This upright, one of two beside a fermenter's vessel and so needed 400 times a year, supports the ring that steadies the glass and must take a 20 N sideways push at its top. Heights count from the deck: a conical foot offers an M10 x 1 thread from 17 to 31 mm, closed below, and the ring's ear, 1.5 mm thick with a 4.5 mm hole on the post's axis, lies on top at 177 mm. Because flame-worked glass varies, that height must adjust by 2 mm either way; a sampling arm with a 10 mm clamping bore also slides and turns on one of the posts between foot and ring, and everything is wiped with ethanol.

An arm that slides anywhere needs one smooth diameter, so I start from 10 mm bar in 303 stainless and leave its length plain. Only the ends are worked, and the bar is then polished.

The post is 158 mm long. Its lowest 12 mm screw into the foot and end 2 mm above the bottom of the thread, which is the room to lower the ring. The post's own thread is therefore cut 14 mm long, or the plain bar would stop at the foot's mouth. Raising it 2 mm leaves 10 mm engaged. One turn moves the ring 1 mm, and the thread is locked once the ring fits the glass. A 0.8 mm chamfer starts the thread.

The top has a blind M4 thread, 9 mm deep. An M4 x 8 screw through the ear uses 6.5 mm of it.

The weakest section is the thread's core, 8.8 mm, at the mouth of the foot. The push has a lever of 146 mm there: 20 × 146 / 67 = 44 MPa, far below the steel's yield. The top gives by about 0.2 mm.

CAD program (FreeCAD, mm):

```python
"""Post. z = 0 is the mouth of the foot, 31 mm above the deck; DECK_Z and POST_Z count from the bench."""

import FreeCAD as App
import Part
from FreeCAD import Vector

DECK_Z = 105
POST_D = 10
POST_Z = 282
CONE_H = 31
PITCH = {3: 0.5, 4: 0.7, 5: 0.8, 6: 1, 8: 1.25}  # metric coarse threads


def turn(*points):
    profile = Part.makePolygon([Vector(u, 0, v) for u, v in points + points[:1]])
    return Part.Face(profile).revolve(Vector(0, 0, 0), Vector(0, 0, 1), 360)


def rod(d, start, end):
    return Part.makeCylinder(d / 2, abs(end - start), Vector(0, 0, min(start, end)))


def holes(shape, places, d, depth):
    """Holes that enter against each place's z axis."""
    for place in places:
        shape = shape.cut(rod(d, 0.5, -depth).transformed(place.toMatrix()))
    return shape


def blind_threads(shape, places, d, depth):
    shape = holes(shape, places, d, depth)
    return holes(shape, places, d - PITCH[d], depth + 3 * PITCH[d])


def lift(z):
    return App.Placement(Vector(0, 0, z), App.Rotation())


POST_L = POST_Z - DECK_Z - CONE_H

post = turn((0, -12), (4.2, -12), (POST_D / 2, -11.2), (POST_D / 2, POST_L), (0, POST_L))
post = blind_threads(post, [lift(POST_L)], 4, 9)

result = post
Part.show(result)
```
